Argon leaves a crystal furnace through two openings in its floor, carrying silicon monoxide and dust. Each needs a duct that leads the gas through the hot zone's bottom and keeps spilled silicon out of the pump line.

Heights are from the top of the floor felt. The felt is 90 mm thick and has a 138 mm hole. Under it lies a water-cooled steel plate with a 153 mm port on the same centre, and the hot duct must not touch this plate. On the felt stands a catch tray. Its hole for the duct is 172 mm wide, with a collar up to the brim at 300 mm. If the crucible breaks, the tray fills with melt at about 1,450 °C.

The duct's centre is 560 mm from the furnace's axis, inside a liner of 1,296 mm bore. The crucible's round support, 970 mm across on the furnace's axis, comes down to 390 mm. The duct is lifted out for cleaning. We build 600 a year.

The felt's hole is narrower than the tray's, and the duct uses that step to stand on. Its body is 170 mm across, which leaves 1 mm all round in the tray's collar. Below it a skirt of 136 mm goes down into the felt and shields all but the lowest 15 mm of the hole from gas and dust.

The skirt is 75 mm long and ends 15 mm above the cooled plate. The hot graphite does not touch the plate, and has room to grow. The 124 mm bore lies well inside the 153 mm port, so dust falls straight through.

The duct's wall stands 310 mm high all round, 10 mm over the brim. Melt that creeps over the collar still meets a wall before the bore.

Melt that falls from above would not. The bore begins 13 mm outside the edge of the crucible's support, so melt that runs down outside a cracked crucible could drip through an open top into the pump line. So a roof 170 mm across and 13 mm thick closes the top, and the gas enters below it through three openings in the wall, each 94 mm wide and 45 mm high. Together they are 4% larger than the bore, and 20 mm stay free between roof and support. The roof is one piece with the duct, so it cannot slide or be left out after cleaning.

The roof can't be wider than the duct, because the liner is less than 3 mm away. Melt that runs off it would land on a flat rim and could still run inward. So the duct is turned down to 150 mm under the roof, which leaves a ledge 10 mm wide and 10 mm below the openings for this melt to land on.

Graphite takes the heat and the melt. The duct is turned from bar, which takes more graphite than tube, because the roof closes its top. It is bored from the foot, 432 mm deep or 3.5 times the bore's width, and the openings are milled through its wall. It has no fastening and lifts straight out once the side heater and the crucible with its support are out. The support reaches 10 mm over the duct.

The model, in FreeCAD:

```python
"""Exhaust duct. It stands on the floor felt. Its thin skirt lines the felt's hole, and ends clear of the base plate. Its roof keeps falling melt out of the bore."""

import FreeCAD as App
import Part
from FreeCAD import Vector

FLOOR_FELT_T = 90
TRAY_H = 300
DUCT_D, DUCT_BORE, DUCT_H, DUCT_SKIRT_D, DUCT_GAP = 170, 124, TRAY_H + 10, 136, 15
DUCT_NECK_D = 150  # melt that runs off the roof lands on the ledge outside it
PORT_W, PORT_H, PORT_CORNER = 94, 45, 8  # the three openings under the roof
ROOF_T, ROOF_GAP = 13, 2  # the cutter stays so far below the roof

bore, skirt, foot = DUCT_BORE / 2, DUCT_SKIRT_D / 2, DUCT_GAP - FLOOR_FELT_T
neck, roof = DUCT_NECK_D / 2, DUCT_H + PORT_H + ROOF_GAP
corners = [(bore, foot), (skirt, foot), (skirt, 0), (DUCT_D / 2, 0), (DUCT_D / 2, TRAY_H), (neck, TRAY_H), (neck, roof), (DUCT_D / 2, roof),
           (DUCT_D / 2, roof + ROOF_T), (0, roof + ROOF_T), (0, roof), (bore, roof)]
half_section = Part.Face(Part.makePolygon([Vector(r, 0, z) for r, z in corners + corners[:1]]))
result = half_section.revolve(Vector(0, 0, 0), Vector(0, 0, 1), 360)

# The gas enters here, over the wall that keeps out the spilled melt
port = Part.makeBox(DUCT_D / 2, PORT_W, PORT_H, Vector(0, -PORT_W / 2, DUCT_H))
port = port.makeFillet(PORT_CORNER, [edge for edge in port.Edges if edge.BoundBox.XLength > 1])
for _ in range(3):
    result = result.cut(port)
    port.rotate(Vector(0, 0, 0), Vector(0, 0, 1), 120)
Part.show(result)
```
